A welded elbow body is a piece of upright square steel tube, 110 mm wide inside with corners of 5 mm radius. A heavy forearm is welded to its front wall and tries to pull the top of that wall outward, with up to 23 kN. Close to the tube's upper end we need a stiffener that carries this pull across to the other walls.

It must not block the inside. Eight M8 socket screws, with heads 13 mm across, are dropped in from above onto a 72 mm circle about the tube's axis, the first 22.5 degrees from the forearm's direction, and tightened with a long key. Fitters also guide a bundle of air hoses, about 20 mm thick, from above along the axis. A sheet cover goes over the top afterwards. The yearly number is 150.

The pull runs across the tube, so a flat plate inside its upper end carries it as a tie. I cut it by laser from 5 mm S235 and weld it in all round. It is 107.5 mm square, 2.5 mm less than the tube, and its corners have an 8 mm radius to clear the tube's 5 mm, which may come out rounder.

A closer fit would suit only a tube of nominal size. Mill tube of 120 x 5 mm may be 0.8% under its outside size and 10% over in its wall, which leaves 119.0 - 11.0 = 108.0 mm inside, so a plate with 0.3 mm of play, 109.7 mm square, could be 1.7 mm too wide to go in. I ask the tube's designer to have its inner weld seam ground off over the top 10 mm, where the plate sits.

In a nominal tube the gap is 1.25 mm a side, and in the widest 2.2 mm, which the weld fills. The screw heads have only 1 mm round them in their holes, so the plate is set with equal gaps all round before it is tacked.

Eight holes of 15 mm let the 13 mm screw heads drop through. A 40 mm hole in the middle leaves room for the hoses and a fitter's finger. Between it and the screw holes 8.5 mm of steel remain.

The weakest section runs across the pull through two screw holes and the edge of the middle one. There 46 mm of width are left, or 231 mm². The stress is 23,000 / 231 = 100 MPa, against a yield strength of 235 MPa, so the openings cost nothing that matters.

The part in FreeCAD (millimetres):

```python
"""Hub top."""

from math import cos, radians, sin

import FreeCAD as App
import Part
from FreeCAD import Vector

TUBE_PLAY = 2.5  # mill tube may be 2 mm narrower inside than its nominal size
ELBOW_CIRCLE = 72
HUB = 120
HUB_WALL = 5
HUB_WAY = 40


def polar(r, angle):
    return r * cos(radians(angle)), r * sin(radians(angle))


def circle_of(d, count, start=0):
    return [polar(d / 2, start + 360 * k / count) for k in range(count)]


def holes(points, d):
    return [Part.makeCylinder(d / 2, HUB_WALL + 2, Vector(x, y, -1)) for x, y in points]


HUB_SCREWS = circle_of(ELBOW_CIRCLE, 8, 22.5)


def make_hub_top():
    """Takes the forearm's pull across the hub; the screws below drop in through it."""
    inside = HUB - 2 * HUB_WALL - TUBE_PLAY
    plate = Part.makeBox(inside, inside, HUB_WALL, Vector(-inside / 2, -inside / 2, 0))
    corners = [e for e in plate.Edges if e.BoundBox.ZLength > HUB_WALL / 2]
    plate = plate.makeFillet(HUB_WALL + 3, corners)
    return plate.cut(holes(HUB_SCREWS, 15) + holes([(0, 0)], HUB_WAY))


result = make_hub_top()
Part.show(result)
```
